One finger, often gloved, works the air valve of a stud gun through this part, which is both the trigger and the valve's sliding spool. We make 1,000 guns a year.

It slides in a brass liner of 10 mm bore; measure from the liner's front face, rearwards. Air at 7.6 bar enters at 17.7 to 20.3 mm. The cylinder's holes lie at 24.8 to 27.6 mm, in an undercut from 24 to 28.4 mm. Exhaust is open behind the liner's end at 35.5 mm. At rest the cylinder must be open to exhaust and the supply shut; pulled, the reverse. Line pressure must not push on the finger.

A fixed 3 mm dowel crosses the liner at 2.7 mm and is the only stop in both directions. The return spring, 9 mm outside and 0.8 mm wire, ends at 43 mm and is 38 mm long when free; it should press with about 15 N at rest. Travel: 8 mm at most. Seals are O-rings, 7 × 1.5 mm.

Acetal slides well on brass and is warm to a finger, and the part is mostly round, so it is turned from bar and then milled.

Two equal O-rings enclose the supply, so the air pushes equally both ways. They sit at 7.5 and 22.2 mm in 7.4 mm grooves, which squeezes the cord by about 13%. At rest the rear one stands ahead of the cylinder's holes. A 7 mm pull takes it to 29.2 mm, past holes and undercut. Between the rings a 6.5 mm waist lets air through.

A slot through the 9.9 mm stem, 10 mm long, allows the 3 mm dowel exactly 7 mm. The spool ends at 24.4 mm, which leaves the spring 18.6 mm: 19.4 mm of compression at 0.78 N/mm gives 15 N at rest and 21 N pulled. A 6.8 mm peg centres it.

The finger pad is a 20 mm cone cut to two flats, 11 mm apart, with a hollow of 36 mm radius and rounded edges.

The model, in FreeCAD:

```python
"""Trigger."""

import math

import FreeCAD as App
import Part
from FreeCAD import Vector

EDGE = 0.5
PIN_D = 3
DOWEL_X = 2.7
TRAVEL, STEM_D, STEM_SLOT_W = 7, 9.9, 3.4
PAD_X, PAD_D, PAD_RIM_X, PAD_NECK_X, PAD_HOLLOW_X, PAD_HOLLOW_R, PAD_R = -16.5, 20, -13, -8, -15, 36, 2  # a cone with two flats
PAD_BLEND = 1  # rounds the rear edges of the flats
PAD_W, WAIST_D, WAIST, SPOOL_END, PEG_D, PEG_END = 11, 6.5, (10, 20), 24.4, 6.8, 28
SPOOL_RING_XS = (7.5, 22.2)
SPOOL_GROOVE_D = 7.4
SPOOL_GROOVE_W = 2

X_AXIS = Vector(1, 0, 0)
Z_AXIS = Vector(0, 0, 1)


slab = Part.makeBox(80, PAD_D + 4, PAD_W, Vector(-40, -PAD_D / 2 - 2, -PAD_W / 2))
hollow_center = Vector(PAD_HOLLOW_X - PAD_HOLLOW_R, 0, -PAD_W)
# half a turn keeps the seam of the cylinder out of the slab
hollow = Part.makeCylinder(PAD_HOLLOW_R, 2 * PAD_W, hollow_center, Z_AXIS).rotated(
    hollow_center, Z_AXIS, 180
)
slab = slab.cut(hollow)
slab = slab.makeFillet(PAD_R, [e for e in slab.Edges if isinstance(e.Curve, Part.Circle)])

# half section of the pad, stem, spool and peg
neck_angle = math.atan2((PAD_D - STEM_D) / 2, PAD_NECK_X - PAD_RIM_X)
neck_setback = PAD_R * math.tan(neck_angle / 2)
neck_start = Vector(
    PAD_NECK_X - neck_setback * math.cos(neck_angle),
    STEM_D / 2 + neck_setback * math.sin(neck_angle),
    0,
)
neck_mid = Vector(
    PAD_NECK_X + neck_setback - PAD_R * math.sin(neck_angle / 2),
    STEM_D / 2 + PAD_R - PAD_R * math.cos(neck_angle / 2),
    0,
)
neck_end = Vector(PAD_NECK_X + neck_setback, STEM_D / 2, 0)

pad_line = Part.makePolygon(
    [
        Vector(PAD_X, 0, 0),
        Vector(PAD_X, PAD_D / 2, 0),
        Vector(PAD_RIM_X, PAD_D / 2, 0),
        neck_start,
    ]
)
neck_arc = Part.Arc(neck_start, neck_mid, neck_end).toShape()
stem_line = Part.makePolygon(
    [
        neck_end,
        Vector(WAIST[0], STEM_D / 2, 0),
        Vector(WAIST[0], WAIST_D / 2, 0),
        Vector(WAIST[1], WAIST_D / 2, 0),
        Vector(WAIST[1], STEM_D / 2, 0),
        Vector(SPOOL_END, STEM_D / 2, 0),
        Vector(SPOOL_END, PEG_D / 2, 0),
        Vector(PEG_END - EDGE, PEG_D / 2, 0),
        Vector(PEG_END, PEG_D / 2 - EDGE, 0),
        Vector(PEG_END, 0, 0),
        Vector(PAD_X, 0, 0),
    ]
)
profile = Part.Face(Part.Wire(pad_line.Edges + [neck_arc] + stem_line.Edges))

p = profile.revolve(Vector(0, 0, 0), X_AXIS, 360)
for x in SPOOL_RING_XS:
    start = Vector(x - SPOOL_GROOVE_W / 2, 0, 0)
    ring = Part.makeCylinder(STEM_D, SPOOL_GROOVE_W, start, X_AXIS).cut(
        Part.makeCylinder(SPOOL_GROOVE_D / 2, SPOOL_GROOVE_W, start, X_AXIS)
    )
    p = p.cut(ring)

p = p.common(slab).removeSplitter()
flat_edges = [
    e
    for e in p.Edges
    if abs(abs(e.CenterOfMass.z) - PAD_W / 2) < 1e-3
    and PAD_RIM_X < e.CenterOfMass.x < PAD_NECK_X
]
p = p.makeFillet(PAD_BLEND, flat_edges)

slot_r = STEM_SLOT_W / 2
slot_x = DOWEL_X - TRAVEL / 2
slot_end = (TRAVEL + PIN_D) / 2
x1 = slot_x - slot_end + slot_r
x2 = slot_x + slot_end - slot_r
slot = Part.Wire(
    [
        Part.LineSegment(Vector(x1, -slot_r, -STEM_D), Vector(x2, -slot_r, -STEM_D)).toShape(),
        Part.Arc(
            Vector(x2, -slot_r, -STEM_D),
            Vector(x2 + slot_r, 0, -STEM_D),
            Vector(x2, slot_r, -STEM_D),
        ).toShape(),
        Part.LineSegment(Vector(x2, slot_r, -STEM_D), Vector(x1, slot_r, -STEM_D)).toShape(),
        Part.Arc(
            Vector(x1, slot_r, -STEM_D),
            Vector(x1 - slot_r, 0, -STEM_D),
            Vector(x1, -slot_r, -STEM_D),
        ).toShape(),
    ]
)
p = p.cut(Part.Face(slot).extrude(Vector(0, 0, 2 * STEM_D)))

result = p
Part.show(result)
```
